- Turns a wrist housing's side port into one half of a quick-release joint. Peak torque 36 N m; about 12 N m of bending at rest.
- Datum: the port's face, positive away from the housing.
- Port: Ø39 centring bore, eight M3 threads on Ø45 in pairs 15° either side of each quarter, one Ø3 dowel on the same circle at 30°.
- The other half: a flat Ø57 face that meets this part at 5.85, with a Ø36.96 hub reaching back to 2 and a Ø3 pin on Ø42 at 225°, standing out by less than 3.5.
- A clamp grips both rims. It has 15° flanks for rims 1.3 thick, is 7.3 high, centred on the meeting face, and has a Ø53.8 bore.
- Beside the clamp a rubber cover needs a smooth Ø75 edge. Cables pass through a Ø32 opening.
- A setting key must find the joint's zero here, at 270°.
- 600 a year.

The screws must hold the ring to the port, yet leave its outer face flat for the other half. Eight M3 button heads go into pockets 1.85 mm deep, with 4 mm of metal below. At 2 kN each they hold 8 × 2 × 0.15 × 22.5 = 54 N m by friction, against 36.

It is turned and grooved from thick 6061 tube, then drilled and reamed. A Ø38.92 pilot, 3 mm long, centres it in the port. A Ø37 socket receives the hub, and the hole for the pin is 0.1 mm loose, since the pin only sets the angle.

Between the Ø57 rim and the Ø75 edge lies a Ø53 neck, which stays clear of the clamp's bore so that the clamp bears only on the 15° flanks. The Ø75 edge is 2 mm high and ends 0.2 mm from the clamp. One small notch in it takes the setting key.

CAD program (build123d, mm):

```python
"""Small coupling ring. The port's face is at z = -53, and +z points away from the port's housing."""

import math
from types import SimpleNamespace as Sizes
from build123d import *

CLEAR = {2: 2.4, 2.5: 2.9, 3: 3.4, 4: 4.5, 5: 5.5, 6: 6.6, 8: 9}
SEAT_SLIP = 0.08  # off a pilot that enters a casting
KEY_PLAY = 0.1  # of a pin that only clocks what a pilot centres
LEAD = 0.5  # lead-in chamfer
DRILL_POINT = 0.18  # of a 140 degree drill, in diameters
PORT_SCREWS = [quarter + side for quarter in range(0, 360, 90) for side in (-15, 15)]
PORT_DOWEL = 30
PILOT_HEIGHT = 3
LARGE = Sizes(
    name="Large", axes=(1, 2, 3),
    # outside
    barrel=118, port=114, blend=5, out=71, end=59.5, face=69.5, top=82, rim=45.8, slant=15.5, ring=116,
    wave=[(52, -56), (43, -41), (20, -28), (-16, -39), (-54, -56)], recess=1.2,
    cap_wall=2.5, cap_edge=6, cap_draft=2.5, bead=2.5, crease=40, facet=10, cap_circle=99, cap_screws=(45, 135, 225, 315), cap_screw=25, cap_pocket=1,
    # housing and port
    room=109, mouth=111, web=12, port_room=105, port_flange=10, pilot=64, port_circle=74, port_m=5, port_screw=12, grip=3.6, dowel=5,
    # coupling ring, output flange and the clamp that joins them
    lip_bore=52, hub=60, vee=92, neck=86.5, lip=1.5, clamp=112, clamp_m=4, clamp_screw=20, clamp_arm=50, clamp_seat=11, clamp_pocket=7.2,
    out_m=6, out_circle=46, out_screw=12, key_circle=68, boss=28, key=12,
    # gear unit, size 25
    gear_face=-59, gear_length=46, gear=110, nose=94, nose_length=5.5, bearing_width=18, race=76, case=87.5, cup=62, cup_boss=40, cup_seat=12, teeth=10,
    gear_circle=102, gear_m=4, gear_screws=12, gear_screw=25, gear_pin=(4, 16), o_ring=(72, 2), out_o_ring=(30, 1.5),
    # motor shaft, bearings and seals
    shaft_bore=19.5, wave_m=3, wave_circle=29.5, wave_screw=16, shoulder=38, rotor_seat=28, tail=24, flats=22.5,
    front=(35, 47, 7), rear=(25, 37, 7), seal=42, tube_seal=24, front_lip=1, flange=87,
    # motor, carrier and brake
    stator=85, stator_bore=56, stack=24, end_turn=4, overhang=3, carrier=93, carrier_flange=5, rear_wall=10,
    brake=84, brake_height=14, brake_circle=76, brake_m=4, brake_screw=35, brake_sink=0, lead_radius=37.5, lead_hole=7, lead_length=15,
    # centre tube, encoders and board
    tube=18, tube_bore=14, tail_bearing=(17, 23, 4), magnet=32, cavity=66, lug_fillet=6.5, board=88, board_hole=24, post_circle=76, post_m=3, bridge_y=-20,
    bus_wire=3.2, phase_wire=2, lead_lane=50.5, lay=8,
    # connectors: direction, radius of the mouth, width, depth, height
    sockets={"port": (0, 41, 18, 12, 6), "tube": (180, -20, 18, 12, 6), "motor": (270, 43, 13, 12, 6), "brake": (90, 44.5, 6, 6, 4),
             "output encoder": (150, 44.5, 8, 6, 3), "motor encoder": (210, 44.5, 8, 6, 3)},
    pole=Sizes(y=5.8, hole=2.8, plug=4.8), phase_pins=((-3.5, 1.8), (0, 1.8), (3.5, 1.8)),  # place across and hole
    rated=140, peak=204, speed=150)
SMALL = Sizes(
    name="Small", axes=(4, 5, 6),
    # outside
    barrel=77, port=74, blend=4, out=53, end=43, face=49.5, top=60, rim=31.3, slant=16, ring=75,
    wave=[(35, -41), (29, -30), (13, -23), (-12, -31), (-36, -41)], recess=1,
    cap_wall=2, cap_edge=2.5, cap_draft=1, bead=2.2, crease=28, facet=15, cap_circle=64, cap_screws=(60, 180, 300), cap_screw=20, cap_pocket=2.5,
    # housing and port
    room=70, mouth=71, web=8.5, port_room=67, port_flange=7, pilot=39, port_circle=45, port_m=3, port_screw=10, grip=4, dowel=3,
    # coupling ring, output flange and the clamp that joins them
    lip_bore=32, hub=37, vee=57, neck=53, lip=1.3, clamp=71, clamp_m=3, clamp_screw=12, clamp_arm=31.8, clamp_seat=6.5, clamp_pocket=5.7,
    out_m=3, out_circle=28, out_screw=12, key_circle=42, boss=18, key=10,
    # gear unit, size 14
    gear_face=-42.5, gear_length=34, gear=70, nose=57, nose_length=4, bearing_width=12.5, race=47, case=52.5, cup=37, cup_boss=24, cup_seat=9, teeth=6,
    gear_circle=64, gear_m=3, gear_screws=8, gear_screw=16, gear_pin=(3, 12), o_ring=(44, 1.5), out_o_ring=(20, 1),
    # motor shaft, bearings and seals
    shaft_bore=13, wave_m=2, wave_circle=20.5, wave_screw=10, shoulder=27, rotor_seat=19, tail=16.5, flats=15.5,
    front=(25, 32, 4), rear=(17, 23, 4), seal=32, tube_seal=16, front_lip=0.8, flange=52,
    # motor, carrier and brake
    stator=50, stator_bore=30, stack=12, end_turn=2.5, overhang=0, carrier=57, carrier_flange=3.5, rear_wall=6,
    brake=53, brake_height=10, brake_circle=46, brake_m=3, brake_screw=25, brake_sink=2, lead_radius=21, lead_hole=5, lead_length=10,
    # centre tube, encoders and board
    tube=12, tube_bore=9, tail_bearing=(12, 18, 4), magnet=21, cavity=39, lug_fillet=5.5, board=56, board_hole=13, post_circle=48, post_m=2.5, bridge_y=-13,
    bus_wire=2, phase_wire=1.2, lead_lane=32, lay=5.5,
    # connectors: direction, radius of the mouth, width, depth, height
    sockets={"port": (0, 25.5, 14, 8, 4), "tube": (180, -13, 14, 8, 4), "motor": (270, 27.5, 9, 8, 4), "brake": (90, 28, 6, 6, 4),
             "output encoder": (150, 28, 8, 6, 3), "motor encoder": (210, 28, 8, 6, 3)},
    pole=Sizes(y=4.8, hole=2, plug=3.2), phase_pins=((-2.5, 1.1), (0, 1.1), (2.5, 1.1)),  # place across and hole
    rated=14, peak=36, speed=180)
COLLAR_FACE = Sizes(pilot=LARGE.pilot, port_circle=99, port_m=5, port_screw=16, grip=6.5, dowel=5)
RIM_HEIGHT = 2  # the bright edge of a coupling ring
NOTCH = Sizes(d=2.5, deep=0.8, length=1.5, angle=270)  # the notches of housing and coupling ring line up at a joint's zero, and take a setting key
CAVITY_HEIGHT, FLOOR = 6.5, 5  # of the encoder bracket
HEAD = Sizes(depth=6.5, width=16, height=3, holes=11, gap=0.5)  # encoder read head
POST = 7
SIGNAL = Sizes(pins=4, pitch=1.25, hole=0.6, plug=5.8, wire=2)  # the middle plug of a bus connector
VEE = 15  # flank angle of the clamped flanges
CLAMP_PLAY = (0.2, 0.5)
GEAR_RECESS = 2.5
SHAFT_SEAL_WIDTH = 4
KEY, KEY_HOLE = 225, 3.5  # angle, and depth in the ring: one pin, so that a joint goes on one way only
for j in (LARGE, SMALL):  # heights along a joint's axis, from the output to the cap
    j.flange_z = -j.out + RIM_HEIGHT
    j.clamp_height = -j.end - j.flange_z - sum(CLAMP_PLAY)
    j.seam_z = j.flange_z + CLAMP_PLAY[0] + j.clamp_height / 2
    j.gear_screw_z = j.gear_face + 1.5 + j.nose_length
    j.carrier_z = j.gear_face + j.bearing_width
    j.web_z = j.carrier_z + j.carrier_flange
    j.gear_back = j.gear_face + j.gear_length
    j.shaft_z = j.gear_back - GEAR_RECESS
    j.seal_z = j.shaft_z + 0.5
    j.front_z = j.seal_z + SHAFT_SEAL_WIDTH + j.front_lip
    j.front_top = j.front_z + j.front[2]
    j.flange_top = j.front_top - j.overhang
    j.stack_z = j.flange_top + 0.5 + j.end_turn
    j.wall_z = j.stack_z + j.stack + j.end_turn + 0.5
    j.brake_z = j.wall_z + j.rear_wall
    j.bracket_z = j.brake_z + j.brake_height
    j.floor_z = j.bracket_z + CAVITY_HEIGHT
    j.floor_top = j.floor_z + FLOOR
    j.magnet_z = j.floor_top + 0.4
    j.motor_magnet_z = j.bracket_z + 0.7
    j.tube_z = j.flange_z + 3
    j.board_z = j.floor_top + POST
    j.head_radius = j.magnet / 2 + HEAD.gap + HEAD.depth / 2
    j.magnet_seat = j.tail_bearing[0] - 0.5
    j.motor_magnet_seat = j.tail - 0.5
    j.wave_z = j.shaft_z - j.teeth
    j.bundle = 2 * j.pole.y + j.bus_wire
    j.signal_pins = [((k - (SIGNAL.pins - 1) / 2) * SIGNAL.pitch, SIGNAL.hole) for k in range(SIGNAL.pins)]
    j.bus_pins = [(-j.pole.y, j.pole.hole), *j.signal_pins, (j.pole.y, j.pole.hole)]
    j.bus_plugs = [(-j.pole.y, j.pole.plug), (0, SIGNAL.plug), (j.pole.y, j.pole.plug)]
    j.port_faces = (j, COLLAR_FACE) if j is LARGE else (j,)
    j.gear_angles = [360 / j.gear_screws * (k + 0.5) for k in range(j.gear_screws)]
DOWN = (Align.CENTER, Align.CENTER, Align.MAX)


def polar(radius, angle):
    return radius * math.cos(math.radians(angle)), radius * math.sin(math.radians(angle))


def circle_of(diameter, angles, z=0):
    return [Pos(*polar(diameter / 2, angle), z) for angle in angles]


def chamfered(corners):
    """(radius, z) points from (diameter, z) corners; a third number chamfers its corner."""
    points, flat = [], [(c[0] / 2, c[1]) for c in corners]
    for k, (corner, here) in enumerate(zip(corners, flat)):
        if len(corner) == 2:
            points.append(here)
            continue
        for other in (flat[k - 1], flat[(k + 1) % len(flat)]):
            share = corner[2] / math.dist(here, other)
            points.append(tuple(a + (b - a) * share for a, b in zip(here, other)))
    return points


def half_section(corners):
    with BuildSketch(Plane.XZ) as section:
        with BuildLine():
            Polyline(chamfered(corners), close=True)
        make_face()
    return section.sketch


def turned(corners):
    with BuildPart() as piece:
        revolve(half_section(corners), Axis.Z)
    return piece.part


def bore(places, diameter, depth):
    """Flat-bottomed holes, down from each place."""
    with Locations(*places):
        Cylinder(diameter / 2, depth, align=DOWN, mode=Mode.SUBTRACT)


def blind(places, diameter, depth, core, core_depth):
    """Tapped or reamed holes, with the drilled hole and its point beyond."""
    tool = turned([(0, 0), (diameter, 0), (diameter, -depth), (core, -depth), (core, -core_depth), (0, -core_depth - DRILL_POINT * core)])
    with Locations(*places):
        add(tool, mode=Mode.SUBTRACT)


def reamed(places, diameter, depth):
    blind(places, diameter, depth, diameter - 0.2, depth + 1)


def flank(j, diameter):
    """How thick a clamped flange is at that diameter."""
    return j.lip + (j.vee - diameter) / 2 * math.tan(math.radians(VEE))


def notch_place(diameter, z):
    return circle_of(diameter + NOTCH.d - 2 * NOTCH.deep, [NOTCH.angle], z)


def ring_seat(j, seam, depth, under):
    """From a ring's clamped face inward: the seat for the hub, and the bore through its own pilot."""
    return [(j.vee, seam, 0.2), (j.hub, seam, 0.3), (j.hub, seam - depth - 0.3), (j.lip_bore, seam - depth - 0.3, 0.3), (j.lip_bore, under, LEAD)]


def coupling_ring_section(j, pilot):
    face, under = -j.out, -j.out - PILOT_HEIGHT
    return [(pilot - SEAT_SLIP, under, LEAD), (pilot - SEAT_SLIP, face), (j.ring, face, 0.3), (j.ring, j.flange_z, 0.3), (j.neck, j.flange_z),
            (j.neck, j.seam_z - flank(j, j.neck)), (j.vee, j.seam_z - j.lip), *ring_seat(j, j.seam_z, j.seam_z - j.flange_z, under)]


def button_pocket(m):
    return round(1.9 * m + 0.5, 1)


def ring_holes(j, seam, height, grip):
    """Screws and dowel toward the port, and the hole for the key pin."""
    screws = circle_of(j.port_circle, PORT_SCREWS, seam)
    bore(screws, CLEAR[j.port_m], height)
    bore(screws, button_pocket(j.port_m), height - grip)
    bore(circle_of(j.port_circle, [PORT_DOWEL], seam), j.dowel + KEY_PLAY, height)
    reamed(circle_of(j.key_circle, [KEY], seam), j.dowel + KEY_PLAY, KEY_HOLE)


def ring_height(j, face):
    """From the clamped face to the one that the ring's screws press on its seat."""
    return j.seam_z + j.out + (PILOT_HEIGHT if face.pilot > face.port_circle else 0)


LARGE.bought = Sizes(
    gear="strain wave reducer size 25, 100:1, hollow long-cup type, 140 N m average, 204 N m peak, with sealed crossed roller bearing for 250 N m of tilt",
    gear_grams=(520, 380, 390, 70, 140), motor="frameless servo motor 85 x 32, 48 V 520 W 12 A, 2 N m, 4 N m peak", motor_grams=(560, 235),
    brake="spring-applied hollow disc brake 84 x 14 with hand release, 48 V 9 W, 2.5 N m", brake_grams=(380, 50),
    front="ball bearing 6807-2Z C3 35 x 47 x 7", rear="BEARING 6805", tail="ball bearing 6703-2Z 17 x 23 x 4",
    bus="keyed board connector with three plugs: 2 x 1 pole 60 A, 4 poles 2 A", phases="keyed board connector 3-pin with crimp plug, 30 A")
SMALL.bought = Sizes(
    gear="strain wave reducer size 14, 100:1, hollow long-cup type, 14 N m average, 36 N m peak, with sealed crossed roller bearing for 75 N m of tilt",
    gear_grams=(160, 110, 85, 20, 40), motor="frameless servo motor 50 x 17, 48 V 125 W 3 A, 0.4 N m, 1 N m peak", motor_grams=(115, 35),
    brake="spring-applied hollow disc brake 53 x 10 with hand release, 48 V 5 W, 0.4 N m", brake_grams=(105, 15),
    front="ball bearing 6705-2Z C3 25 x 32 x 4", rear="ball bearing 6703-2Z 17 x 23 x 4", tail="ball bearing 6701-2Z 12 x 18 x 4",
    bus="keyed board connector with three plugs: 2 x 1 pole 30 A, 4 poles 2 A", phases="keyed board connector 3-pin with crimp plug, 9 A")
j = SMALL
face = SMALL

with BuildPart() as piece:
    revolve(half_section(coupling_ring_section(j, face.pilot)), Axis.Z)
    ring_holes(face, j.seam_z, ring_height(j, face), face.grip)
    bore(notch_place(j.ring, j.flange_z), NOTCH.d, RIM_HEIGHT)

result = piece.part
```
